You are designing the fixed outer burr of a hand coffee mill. Datum: its top face, which is clamped up against a steel cross-member with a 33 mm hole.

- Support: a strap carries the burr from below on ledges 18 mm wide, 16 mm under the datum. Its two legs rise on opposite sides of the burr, each 11.7 mm wide and lying between 16 and 18 mm from the axis. They must also stop the burr from turning.
- Mating cone: 26 mm across its base, tapering at 15° a side for 7 mm, then down to 16 mm at 16 mm height. It has 40 fine teeth and five bean flutes, and turns clockwise seen from above. At the finest setting the cone touches the burr, base level with the burr's underside; it can drop 4 mm from there.
- Beans enter from above through a 28 mm outlet.

A jam gives 5 N m. It must still cut after 100 kg of coffee and may touch food. 50,000 a year.

Cutting life points to a hard surface on a tough core, so I use 16MnCr5: turned from bar, toothed by milling, case-hardened and ground.

The bore is waisted. The lower 7 mm matches the cone, from 26 mm down to 22.2 mm; above that it opens to 25.6 mm, leaving a wedge-shaped space where whole beans are cracked. There, 18 coarse slots cut with a 4 mm tool grip the pieces. Below, 36 fine slots cut with a 2 mm tool finish them. Against the cone's 40 teeth, only four can line up at once, which evens out the pull.

Outside it is 38 mm, which gives a 2.5 mm wide seat round the cross-member's hole. Two notches, 12 mm wide, take the strap's legs with 0.15 mm a side. Each leg holds 5000/34 = 147 N at a jam. The notches go in to 15.5 mm from the axis, leaving about 1.6 mm of steel behind the coarse slots.

CAD program (FreeCAD, mm):

```python
"""Ring burr, standing on z = 0; the datum, its top face, lies at z = RING_H."""

from math import cos, radians, sin, tan
import FreeCAD as App
import Part
from FreeCAD import Vector


def polar(radius, angle):
    return radius * cos(radians(angle)), radius * sin(radians(angle))


RING_D = 38
RING_H = 16
EXIT_D, FINE_H, BURR_ANGLE, THROAT_D = 26, 7, 15, 25.6
WAIST_D = EXIT_D - 2 * FINE_H * tan(radians(BURR_ANGLE))
NOTCH_X, NOTCH_W, NOTCH_R = 15.5, 12, 0.5
RING_COARSE = (18, 4, 12, (12.2, 10, RING_H + 0.5), (9.3, 10, 4))
RING_FINE = (36, 2, -6, (12.5, 0, -0.5), (9.9, 14, 9.5))


def cutter_path(ends):
    return [Vector(*polar(r, a), z) for r, a, z in ends[-2:]]


def gashes(row):
    """What the cutter takes away for a row of teeth; a negative width reaches down from the path."""
    count, diameter, width = row[:3]
    start, end = cutter_path(row)
    run = end - start
    trail = Vector(run.x, run.y, 0) * (-width / run.z)
    tail = start + trail
    along = trail * (diameter / 2 / trail.Length)
    side = Vector(-along.y, along.x, 0)
    slot = Part.Wire([
        Part.Arc(start + side, start - along, start - side).toShape(),
        Part.LineSegment(start - side, tail - side).toShape(),
        Part.Arc(tail - side, tail + along, tail + side).toShape(),
        Part.LineSegment(tail + side, start + side).toShape(),
    ])
    gash = Part.Face(slot).extrude(run)
    return [
        gash.rotated(Vector(0, 0, 0), Vector(0, 0, 1), 360 * k / count)
        for k in range(count)
    ]


profile = Part.makePolygon([
    Vector(EXIT_D / 2, 0, 0),
    Vector(RING_D / 2, 0, 0),
    Vector(RING_D / 2, 0, RING_H),
    Vector(THROAT_D / 2, 0, RING_H),
    Vector(WAIST_D / 2, 0, FINE_H),
    Vector(EXIT_D / 2, 0, 0),
])
ring = Part.Face(profile).revolve(Vector(0, 0, 0), Vector(0, 0, 1), 360)

notch = Part.makeBox(NOTCH_W, NOTCH_W, RING_H, Vector(NOTCH_X, -NOTCH_W / 2, 0))
uprights = [e for e in notch.Edges if abs(e.tangentAt(e.FirstParameter).z) > 0.9]
notch = notch.makeFillet(NOTCH_R, uprights)
ring = ring.cut(notch)
ring = ring.cut(notch.rotated(Vector(0, 0, 0), Vector(0, 0, 1), 180))

for gash in gashes(RING_COARSE) + gashes(RING_FINE):
    ring = ring.cut(gash)

result = ring
Part.show(result)
```
